Design the hub that carries a glass code disc on the rear end of a motor shaft. The disc's height and centring decide whether the encoder reads, and nobody should have to adjust the height at assembly.

From the shaft's shoulder, going rearward:
- Shoulder 11.5 across, then a stub 7.99 across that ends at 7.7. The stub has a flat, 0.5 deep, from 3.7 to the end.
- The disc's lower face belongs at 2.0, within 0.05. The disc is 36 across and 1 thick, with a 14.3 hole, and is bonded on after its track is centred under a microscope.
- A circuit board lies at 9.7.

It turns at up to 4500 rpm, between 20 and about 100 °C. The hub must come off for service. Yearly need: 30,000.

Glass bonded to metal wants a metal that grows like it. Ferritic stainless 430 differs from the glass by only about 0.002 mm across 14 mm over 80 K; aluminium would differ by about 0.016 and strain the bond.

The hub is turned from bar, with bore and disc seat cut in one clamping, so the seat runs true. It simply butts on the shaft's shoulder, and its 2 mm flange puts the disc at the right height.

The flange is 19 across. Above it the body is 14, which leaves 0.15 all round in the disc's hole to shift the track to centre.

An M3 set screw at 5.7 bears on the middle of the flat. It holds the angle, leaves no burr on the round of the stub and lets the hub come off. The wall there is 3 mm, so a 3 mm screw doesn't stand out. At 8.2 long the hub stays 1.5 below the board.

The model, in CadQuery:

```python
"""Disc hub. Of ferritic stainless steel, which grows with the heat nearly as the glass bonded to it does."""

import cadquery as cq

LEAD_IN = 0.5
STUB_D = 8
HUB_D, HUB_FLANGE_D, HUB_FLANGE_T, HUB_L, SET_SCREW_Z = 14, 19, 2, 8.2, 5.7


def half_section(*points):
    """Half of a round piece's section, as (radius, z), to revolve about z."""
    return cq.Workplane("XZ").polyline(points).close()


r = STUB_D / 2
hub = half_section(
    (r, 0.3), (r + 0.3, 0), (HUB_FLANGE_D / 2, 0), (HUB_FLANGE_D / 2, HUB_FLANGE_T), (HUB_D / 2, HUB_FLANGE_T), (HUB_D / 2, HUB_L - LEAD_IN),
    (HUB_D / 2 - LEAD_IN, HUB_L), (r + 0.3, HUB_L), (r, HUB_L - 0.3)
).revolve(360, (0, 0, 0), (0, 1, 0))
set_screw = cq.Workplane("XZ", origin=(0, 0, SET_SCREW_Z)).circle(3 / 2).extrude(-HUB_D)

result = hub.cut(set_screw)
```
